Design the deck under the top skin of an underwater vehicle's tail, eight a year. It carries an acoustic modem and a flasher that look out through the skin, a backup battery 40 mm tall under a hatch, and a junction box hung below: 2.2 kg in all, lifted at a factor of two, in sea water. With stations in millimetres aft of the nose, two rails 45° either side of the top give flat faces 198 mm from the axis, with M6 threads at 3900 and 4290. M6 screws come from above at (3937, ±60) for the battery, (4190/4274, 0) for the modem, (4325, ±30) for the flasher and (3860/4015, ±96) for the hatch. The box has M6 threads at (4100/4160, 0), and two 6 mm cables pass down at (4035, 0). The hull's radius is 232.5 mm; the modem, 110 mm tall, must stand at least 35 mm proud of it.

The load is only about 46 N, with 0.17 kg for an anode, so access and height decide this part. The upper face sits 165 mm above the axis. That lifts the modem's top to 275 mm, 42 mm proud of the hull, and keeps the battery's top at 205 mm, well under the hatch.

A sheet of 5052, 4 mm thick and 530 mm long, is laser-cut and folded down by 45° along both sides. The flanges land flat on the rails, with two M6 screws each, and stiffen the plate, which is 230 mm wide between its corners. Hard anodising protects it, except at the nuts.

Everything on top must come off from outside, with no hand below. Those ten screws therefore get self-clinching nuts in 8.7 mm holes. The nuts are stainless and bite through the anodising, so in sea water the sheet would pit round them if it carried no anode. An eleventh nut, in an 8.7 mm hole at (4240, 80) and pressed in from above, therefore holds a zinc anode of 50 x 12 mm under the deck. The junction box has threads of its own, so plain 6.6 mm holes serve it. A 40 mm hole passes both cables and leaves room for a grommet round its edge.

CAD program (build123d, mm):

```python
"""Modem deck. z = 0 is its front edge, at station 3830; x is to starboard and y up, both from the hull's axis."""

import math
from collections import namedtuple
from build123d import *

DOME_AT = 905
WHIP_AT = 800
HATCH_AT = 1212
HATCH_SCREW_X = 33
HATCH_SCREW_SPAN = 110
TAIL_HATCH_SCREWS = (3860, 4015)
TAIL_HATCH_X = 96
MODEM_AT = 4232
STROBE_AT = 4325
UPPER_RAIL = 36
LOWER_RAIL = 114
TAIL_RAIL = 45
BAR_R = 198
DECK, DECK_BEND, DECK_LAP = 4, 6, 16
PROBE_AT = 770
PROBE_ASIDE = 130
WEIGHT_AT, LAMP_AT, CAMERA_AT, PROJECTOR_AT, RECEIVER_AT, PROFILER_AT = 540, 710, 835, 1055, 1285, 1470
GUIDE_X = 55
TRIM_AT = 570
TRIM_X = 125
AFT_TRIM_AT = 4220
TRIM_SCREWS = (-30, 30)
RADIO_AT, FORE_BOX_AT, RELEASE_AT, HUB_AT, NAV_AT, AFT_BOX_AT, OIL_AT, BACKUP_AT = 805, 1000, 1000, 1020, 3970, 4130, 4215, 3937
NAV_POSTS = 78
CLEAR = {3: 3.4, 4: 4.5, 5: 5.5, 6: 6.6, 8: 9, 10: 11}
CLINCH_D = 8.7
DOWN_FROM = (Align.CENTER, Align.CENTER, Align.MAX)
FLIP = Rot(0, 180, 0)


def sin(angle):
    return math.sin(math.radians(angle))


def cos(angle):
    return math.cos(math.radians(angle))


def span(start, end):
    return end - start


def radial(station, angle, r, aside=0):
    """A place on a radius of the hull: its z points outward and its x aft."""
    return Location(Plane((r * sin(angle), r * cos(angle), station), x_dir=(0, 0, 1), z_dir=(sin(angle), cos(angle), 0))) * Pos(0, aside, 0)


def both_sides(*angles):
    return [side * a for a in angles for side in (1, -1)]


HATCH_LEGS = [(HATCH_AT + s, x) for s in both_sides(HATCH_SCREW_SPAN / 2) for x in both_sides(HATCH_SCREW_X)]
TAIL_HATCH_LEGS = [(s, x) for s in TAIL_HATCH_SCREWS for x in both_sides(TAIL_HATCH_X)]


def holes(places, d, depth):
    with Locations(*(place * Pos(0, 0, 1) for place in places)):
        Cylinder(d / 2, depth + 1, align=DOWN_FROM, mode=Mode.SUBTRACT)


Deck = namedtuple("Deck", "front back height rails turn screws")  # height of its face from the axis; rails: their angle from its middle; turn: 0 above, 180 below
UPPER_DECK = Deck(740, 1330, 178, UPPER_RAIL, 0, (770, 1100, 1290))
LOWER_DECK = Deck(440, 1620, 112, 180 - LOWER_RAIL, 180, (490, 850, 1180, 1550))
AFT_DECK = Deck(3830, 4360, 165, TAIL_RAIL, 0, (3900, 4290))
NAV_DECK = AFT_DECK._replace(turn=180)
Unit = namedtuple("Unit", "name station aside thread screws plugs", defaults=((),))
SQUARE = lambda along, across: [(a * along / 2, b * across / 2) for a in (-1, 1) for b in (-1, 1)]
PAIR = lambda along, across=0: [(-along / 2, -across / 2), (along / 2, across / 2)]
CAMERA = Unit("Camera", CAMERA_AT, 0, 6, PAIR(110), [(0, 68, 20, 90)])
PROJECTOR = Unit("Multibeam projector", PROJECTOR_AT, 0, 6, PAIR(280), [(65, -56, 20, 270)])
RECEIVER = Unit("Multibeam receiver", RECEIVER_AT, 0, 6, SQUARE(130, 80), [(79, 75, 20, 0), (-79, -90, 20, 180)])
PROFILER = Unit("Sub-bottom profiler", PROFILER_AT, 0, 6, SQUARE(130, 130), [(0, 96, 32, 90)])
LAMP = Unit("Lamp", LAMP_AT, 0, 6, PAIR(90), [(0, 58, 20, 90)])
MAGNET = Unit("Release magnet", WEIGHT_AT, 0, 6, PAIR(0, 86), [(50, -20, 20, 0)])
RELEASE = Unit("Release controller", RELEASE_AT, -110, 6, PAIR(100, 66), [(-85, 0, 28, 180), (85, 0, 28, 0)])
HUB_PLUGS = [(way * 87, aside, high, 90 - 90 * way) for way in (-1, 1) for high in (12, 30) for aside in (-22, 0, 22)]
PAYLOAD_HUB = Unit("Payload hub", HUB_AT, 108, 6, PAIR(100, 90), HUB_PLUGS)
RADIO = Unit("Radio unit", RADIO_AT, -46, 6, PAIR(80), [(70, 10, 40, 0), (70, -6, 20, 0)])
FORE_BOX = Unit("Junction box", FORE_BOX_AT, 0, 6, PAIR(60))
TRANSPONDER = Unit("Transponder", HATCH_AT, 0, 6, PAIR(50))
SOCKET = Unit("Charge socket", HATCH_AT, 62, 4, PAIR(20))
KEY_SWITCH = Unit("Key switch", HATCH_AT, -62, 4, PAIR(24))
BACKUP = Unit("Backup battery", BACKUP_AT, 0, 6, PAIR(0, 120))
MODEM = Unit("Acoustic modem", MODEM_AT, 0, 6, PAIR(84))
STROBE = Unit("Flasher", STROBE_AT, 0, 6, PAIR(0, 60))
AFT_BOX = FORE_BOX._replace(station=AFT_BOX_AT)
COMPENSATORS = [Unit("Oil compensator", OIL_AT, x, 6, PAIR(120)) for x in both_sides(50)]
PROBE = Unit("Water probe", PROBE_AT, PROBE_ASIDE, 6, PAIR(44, 30), [(44, 0, 20, 0)])
GROMMET_HOLE = 40
MODEM_WAY = (4035, 0)
TRIM_WEIGHTS = {LOWER_DECK: [(TRIM_AT, x) for x in both_sides(TRIM_X)], NAV_DECK: [(AFT_TRIM_AT, 0)]}
ANODES = {LOWER_DECK: [(1160, -130), (1585, 0)], NAV_DECK: [(4110, 0), (4330, 0)], AFT_DECK: [(4240, 80)]}  # the last hangs under its deck
BELLY_UNITS = [CAMERA, PROJECTOR, RECEIVER, PROFILER, LAMP, MAGNET, RELEASE, PAYLOAD_HUB, PROBE]  # screwed on and plugged from below, with only the belly pan off
DORSAL_UNITS = [BACKUP, MODEM, STROBE]  # screwed on from above, with only the tail hatch or the top panel off
DECK_UNITS = {LOWER_DECK: [], UPPER_DECK: [RADIO, FORE_BOX, TRANSPONDER, SOCKET, KEY_SWITCH], AFT_DECK: [AFT_BOX], NAV_DECK: COMPENSATORS}
DECK_POSTS = {UPPER_DECK: [(WHIP_AT, 0), (DOME_AT, 0)], NAV_DECK: [(NAV_AT + s, x) for s, x in SQUARE(2 * NAV_POSTS, 2 * NAV_POSTS)],
              LOWER_DECK: [(WEIGHT_AT + s, 0) for s in both_sides(GUIDE_X)]}


def deck_holes(deck):
    """Station, offset and diameter of what is cut through a deck's plate."""
    found = [(u.station + s, u.aside + x, CLEAR[u.thread]) for u in DECK_UNITS[deck] for s, x in u.screws]
    found += [(s, x, CLEAR[6 if deck == LOWER_DECK else 8]) for s, x in DECK_POSTS.get(deck, [])]
    found += {NAV_DECK: [(NAV_AT, 0, 180)], AFT_DECK: [(*MODEM_WAY, GROMMET_HOLE)], UPPER_DECK: [(850, 0, 50)],
              LOWER_DECK: [(s, x, 64) for s in (850, 1400, 1500) for x in both_sides(115)]}[deck]
    return found


TRIM_NUTS = {deck: [(s + along, x) for s, x in spots for along in TRIM_SCREWS] for deck, spots in TRIM_WEIGHTS.items()}
BELLY_NUTS, DORSAL_NUTS = ([(u.station + s, u.aside + x) for u in units for s, x in u.screws] for units in (BELLY_UNITS, DORSAL_UNITS))
DECK_NUTS = {LOWER_DECK: ANODES[LOWER_DECK] + TRIM_NUTS[LOWER_DECK] + BELLY_NUTS, NAV_DECK: ANODES[NAV_DECK] + TRIM_NUTS[NAV_DECK],
             AFT_DECK: TAIL_HATCH_LEGS + DORSAL_NUTS + ANODES[AFT_DECK], UPPER_DECK: HATCH_LEGS}  # self-clinching, pressed in from the inner face; AFT_DECK's anode nut from above


def deck_corner(deck):
    """Half the width of a deck's plate, and how far from that corner its flange meets the middle of the rail."""
    return (BAR_R - deck.height * cos(deck.rails)) / sin(deck.rails), (deck.height - BAR_R * cos(deck.rails)) / sin(deck.rails)


def flange_screws(deck):
    return [radial(s - deck.front, a, BAR_R - DECK) * FLIP for s in deck.screws for a in both_sides(deck.rails)]


deck = AFT_DECK

half, reach = deck_corner(deck)
a, flange = deck.rails, reach + DECK_LAP
with BuildPart() as plate:
    with BuildSketch():
        with BuildLine():
            edges = []
            for inset in (0, DECK):
                corner = (half - inset * math.tan(math.radians(a / 2)), deck.height - inset)
                edges.append((half + flange * cos(a) - inset * sin(a), deck.height - flange * sin(a) - inset * cos(a)))
                FilletPolyline((-edges[-1][0], edges[-1][1]), (-corner[0], corner[1]), corner, edges[-1], radius=DECK_BEND + DECK - inset)
            for side in (1, -1):
                Line(*((side * x, y) for x, y in edges))
        make_face()
    extrude(amount=span(deck.front, deck.back), dir=(0, 0, 1))
    for station, aside, d in deck_holes(deck):
        holes([radial(station - deck.front, 0, deck.height, aside)], d, DECK)
    holes([radial(s - deck.front, 0, deck.height, x) for s, x in DECK_NUTS[deck]], CLINCH_D, DECK)
    holes(flange_screws(deck), CLEAR[6], DECK)

result = plate.part
```
